- 200,000 a year, for the rotor drives of a toy quadcopter.
- Job: carry a motor's torque to a larger acetal wheel that turns 5.8 to 6 times slower. The wheel's teeth will be made to suit.
- Datum: the motor's lower face, measured downward (mm).
- Motor shaft: 1.0 across, ends at 4.5; straight knurl, 1.07 over its crests, from 1.5 to 4.0.
- Wheel: axis 12.4 away, face from 1.8 to 3.6; it can float 0.4 toward the motor.
- Motor's seat ends at 0.85; the gear cover's floor is at 5.5.
- Torque 0.92 mN·m at full throttle, up to 42,000 rpm, no lubricant.

With 12.4 mm between centres and a ratio near 5.9, module 0.4 gives 62 teeth in all: 9 here and 53 on the wheel, or 5.89:1. So few teeth need a positive profile shift, here 0.4, which thickens their roots. The tip diameter is 4.56 mm.

The tooth force is 0.92/1.8 = 0.51 N. On a root 0.7 mm thick and a 1.8 mm face, that bends the tooth to about 2 MPa, so plastic is enough. I mould it in nylon because the wheel is acetal, and unlike plastics wear each other less when dry.

The pinion is 3.1 mm long, from 1.1 to 4.2 below the motor. It covers the wheel's full face even when the wheel floats up 0.4 mm. The 0.99 mm bore presses over the knurl, whose crests bite in, and a countersink on the motor's side leads it on.

CAD program (FreeCAD, mm):

```python
"""Pinion. z = 0 is its lower end, 4.2 below the motor's lower face, and z points up toward the motor."""

import FreeCAD as App
import Part
from FreeCAD import Vector
from math import acos, cos, pi, radians, sin, tan

MODULE = 0.4
PINION_TEETH = 9
SHIFT = 0.4
BACKLASH = 0.1
MOTOR_SHAFT = 1
PINION_L = 3.1
PINION_BORE = 0.99


def teeth(count, shift, addendum):
    """An involute outline of 20 degrees, with a tooth on +x."""
    pitch = MODULE * count / 2
    base, tip, root = pitch * cos(radians(20)), pitch + MODULE * (addendum + shift), pitch - MODULE * (1.25 - shift)
    involute = lambda r: tan(acos(base / r)) - acos(base / r)
    half = (MODULE * (pi / 2 + 2 * shift * tan(radians(20))) - BACKLASH / 2) / (2 * pitch) + involute(pitch)
    start, edges = max(base, root), []
    flank = [(r, half - involute(r)) for r in (start, (start + tip) / 2, tip)]
    for n in range(count):
        spot = lambda r, a: Vector(r * cos(2 * pi * n / count + a), r * sin(2 * pi * n / count + a), 0)
        up, down, foot = [spot(r, -a) for r, a in flank], [spot(r, a) for r, a in reversed(flank)], flank[0][1]
        edges += [Part.Arc(*up).toShape(), Part.LineSegment(up[-1], down[0]).toShape(), Part.Arc(*down).toShape()]
        edges.append(Part.Arc(down[-1], spot(root - 0.03, pi / count), spot(start, 2 * pi / count - foot)).toShape())
    return Part.Face(Part.Wire(edges))


def make_pinion():
    pinion = teeth(PINION_TEETH, SHIFT, 0.8).extrude(Vector(0, 0, PINION_L))
    bore = Part.makeCylinder(PINION_BORE / 2, PINION_L + 2, Vector(0, 0, -1))
    sink_radius = MOTOR_SHAFT / 2 + 0.2
    sink_depth = sink_radius / tan(radians(82 / 2))
    sink = Part.makeCone(0, sink_radius, sink_depth, Vector(0, 0, PINION_L - sink_depth))
    return pinion.cut(bore).cut(sink)


result = make_pinion()
Part.show(result)
```
